Between a small two-stroke engine and its carburettor stands a heat insulator, and both of its faces must be sealed against air and petrol. The flanges are flat, 46 × 20 mm with fully round ends. Measured from the centre of the 14 mm intake port, M5 screws pass 17 mm to each side. A 2.5 mm passage lies 10.5 mm along and 6 mm below. It carries the crankcase's pressure pulses, which work the fuel pump, so it must leak neither outward nor into the port. The joint gets warm and shakes, and it is opened now and then for service. With one seal on each face, 120 are used a year.

Two flat, machined faces need only a thin, soft sheet between them. I use petrol-proof gasket paper, 0.5 mm thick, which beds into the tool marks. It is cheap enough to renew each time the joint is opened, and a simple knife cuts the outline and all the holes in one stroke.

The outline follows the flange, so a fitter can see that it lies true. It looks just as true turned round or over, but then the paper covers the pulse hole and the fuel pump stops, so he must see that this hole is open before he closes the joint. The port is cut at its full 14 mm, so hardly any edge hangs in the intake. The screws get 5.5 mm holes, in which the paper can shift by 0.25 mm. The pulse hole is what can go wrong: 3.8 mm of paper parts it from the port and 2.75 mm from the outside edge. Both are about as wide as the 3 mm land beside the port itself.

The model, in CadQuery:

```python
"""Intake gasket."""

import cadquery as cq

SIDES = (1, -1)  # toward +x, toward -x
CLEAR = {2: 2.4, 2.5: 2.9, 3: 3.4, 4: 4.5, 5: 5.5, 6: 6.6}  # ISO 273 medium
PORT_SCREW = 17
PORT_BORE = 14
PORT_FLANGE = (46, 20, 11)
INTAKE_GASKET_T = 0.5
PULSE_HOLE = (10.5, -6, 2.5)

thick = INTAKE_GASKET_T
pulse = True

part = (
    cq.Workplane("XY")
    .slot2D(*PORT_FLANGE[:2])
    .extrude(thick)
    .faces(">Z")
    .workplane(origin=(0, 0, thick))
    .hole(PORT_BORE)
    .pushPoints([(s * PORT_SCREW, 0) for s in SIDES])
    .hole(CLEAR[5])
)
if pulse:
    part = (
        part.faces(">Z")
        .workplane(origin=(0, 0, thick))
        .pushPoints([PULSE_HOLE[:2]])
        .hole(PULSE_HOLE[2])
    )

result = part
```
